In a pipette, this rod carries the thumb's push from the release button down to the sleeve that strips off the tip. Heights count from the underside of the lower guide lug.

- Two lugs guide it, with Ø2.7 mm holes at 0 to 1.7 mm and 30.7 to 32.3 mm.
- It moves 8 mm down. A spring brings it back, and it must then stop on the lower lug's underside.
- The spring, Ø3.8 mm outside and Ø2.9 mm inside, stands on the upper lug. Its top must be held at +72 mm and pushes with 4 to 6 N.
- The button has a blind hole: Ø2.56 mm from 73 mm, then Ø1.98 mm from 79.3 to 84 mm. It must stay on.
- The sleeve has a socket, Ø2.6 mm and open below, with its top face at −0.5 mm. A springy throat of Ø1.9 mm lies from −3.4 to −2.6 mm. Users pull the sleeve off for cleaning.
- Push: up to 30 N. Ethanol may run in.
- 10,000 a year.

Stainless 303 resists ethanol and turns easily. I start from bright bar of Ø2.5 mm, which fits the lugs as drawn and needs cutting only at its features.

Two bought E-clips do the holding, in grooves of Ø1.9 × 0.55 mm. The upper one seats the spring. The lower one, 0.5 mm thick, just fills the gap between lug and sleeve: it stops the rod on the way up and presses on the sleeve's top face on the way down. At its groove 30 N is 11 MPa.

For the sleeve there is a neck of Ø1.8 mm. Its lower flank slopes, so a firm pull frees the throat. Below the neck the rod runs on to −16 mm, which keeps the sleeve's socket in line, and ends in a cone that opens the throat when it is pushed on.

The top 5.5 mm are Ø2 mm and knurled, to bite in the button's hole. The rod is 100 mm long.

The part in CadQuery (millimetres):

```python
"""Ejector rod. Here z = 0 lies 8 mm below the lower lug's underside, so each z is 8 more than the brief's height."""

import cadquery as cq

LUG_Z = 8
EJECT_D = 2.5
PUSHER_END = 81
EJECT_TOP = 92
KNURL_D, KNURL_L = 2, 5.5
CLIP_D, CLIP_T, CLIP_GROOVE, SPRING_CLIP = 1.9, 0.5, 0.55, PUSHER_END - 1
ARM_TOP = LUG_Z - CLIP_T
EJECT_END = -8
NECK_D = 1.8
NECK_Z = 4.6
NECK_L = 1.8
NECK_RAMP = 0.5
POINT_D, POINT_L, EJECT_EDGE = 1.6, 1.5, 0.2


# A head that snaps into the sleeve, a groove for each clip, and a knurled end for the button
r, end = EJECT_D / 2, KNURL_D / 2
rod = (
    cq.Workplane("XZ")
    .polyline([
        (0, EJECT_END),
        (POINT_D / 2, EJECT_END),
        (r, EJECT_END + POINT_L),
        (r, NECK_Z - NECK_RAMP),
        (NECK_D / 2, NECK_Z),
        (NECK_D / 2, NECK_Z + NECK_L),
        (r, NECK_Z + NECK_L),
        (r, EJECT_TOP - KNURL_L),
        (end, EJECT_TOP - KNURL_L),
        (end, EJECT_TOP - EJECT_EDGE),
        (end - EJECT_EDGE, EJECT_TOP),
        (0, EJECT_TOP),
    ])
    .close()
    .revolve(360, (0, 0), (0, 1))
)
for z in (ARM_TOP, SPRING_CLIP + CLIP_T - CLIP_GROOVE):
    groove = cq.Workplane("XY", origin=(0, 0, z)).circle(EJECT_D).circle(CLIP_D / 2).extrude(CLIP_GROOVE)
    rod = rod.cut(groove)

result = rod
```
